This shaft drives two opposed knife blades at 1,500 rpm. Heights are from the plane between the blades.

It runs in two 6001 bearings (12 x 28 x 8): the lower from -16.3 to -8.3, the upper from 22.8 to 30.8. Threaded on it from above are an eccentric from -6.3 to -2, a disc up to 2, a second eccentric up to 6.3 and a clutch hub up to 22.8. All have 12.02 mm bores with keyways 4 mm wide and 1.8 mm deep. The lower bearing is pressed into a cover that must pull off by hand when blades are changed; the upper bearing slides into its case. The clutch passes 5 N·m at most, and the blades jam now and then. It runs in grease. Ten a year.

Everything threads on from one end, so I make a straight 12 mm shaft with one collar near the bottom. The collar is 16 mm in diameter and 2 mm thick; it fills the space between the lower bearing and the first eccentric and locates the stack.

The two journals differ on purpose. The upper is ground to a tight fit, since its bearing stays on the shaft. The lower is 11.98 mm, so the cover comes away with its bearing by hand.

One keyway, 4 mm wide, 2.5 deep and 25 long, takes a single key through both eccentrics, the disc and more than half of the clutch hub, which keeps the eccentrics in phase. On the 9.5 mm left beneath it, 5 N·m makes only 30 MPa of shear. I still choose tempered 42CrMo4, for the repeated jams and the key's edges. It is turned, keywayed and then ground on both journals in one holding, so they run true.

CAD program (CadQuery, mm):

```python
"""Crankshaft."""

import cadquery as cq

BLADE_T = 2
CRANK_D, CRANK_BEARING, CRANK_KEY, CRANK_KEY_DEPTH = 12, (12, 28, 8), (4, 25), 2.5  # 6001; DIN 6885 A
CRANK_COLLAR = (16, 2)
LOWER_JOURNAL_D = CRANK_D - 0.02
ECCENTRIC_T = 4.3
CLUTCH_L = 16.5
GEAR_Z = BLADE_T + ECCENTRIC_T
UPPER_BEARING_Z, LOWER_BEARING_Z = GEAR_Z + CLUTCH_L, -GEAR_Z - CRANK_COLLAR[1] - CRANK_BEARING[2]

CRANK_TOP, COLLAR_Z = UPPER_BEARING_Z + CRANK_BEARING[2], -GEAR_Z - CRANK_COLLAR[1]
CRANK_KEY_Z = COLLAR_Z + 0.2 + CRANK_KEY[1] / 2  # its straight flank begins at the lower eccentric
CRANKSHAFT = [(LOWER_JOURNAL_D / 2 - 0.5, LOWER_BEARING_Z), (LOWER_JOURNAL_D / 2, LOWER_BEARING_Z + 0.5), (LOWER_JOURNAL_D / 2, COLLAR_Z), (CRANK_COLLAR[0] / 2, COLLAR_Z),
              (CRANK_COLLAR[0] / 2, -GEAR_Z), (CRANK_D / 2, -GEAR_Z), (CRANK_D / 2, CRANK_TOP - 0.5), (CRANK_D / 2 - 0.5, CRANK_TOP)]

shaft = (
    cq.Workplane("XZ")
    .polyline([(0, LOWER_BEARING_Z), *CRANKSHAFT, (0, CRANK_TOP)])
    .close()
    .revolve(360, (0, 0, 0), (0, 1, 0))
)
keyway = (
    cq.Workplane(cq.Plane(origin=(CRANK_D / 2 - CRANK_KEY_DEPTH, 0, CRANK_KEY_Z), xDir=(0, 0, 1), normal=(1, 0, 0)))
    .slot2D(CRANK_KEY[1], CRANK_KEY[0])
    .extrude(CRANK_D)
)

result = shaft.cut(keyway)
```
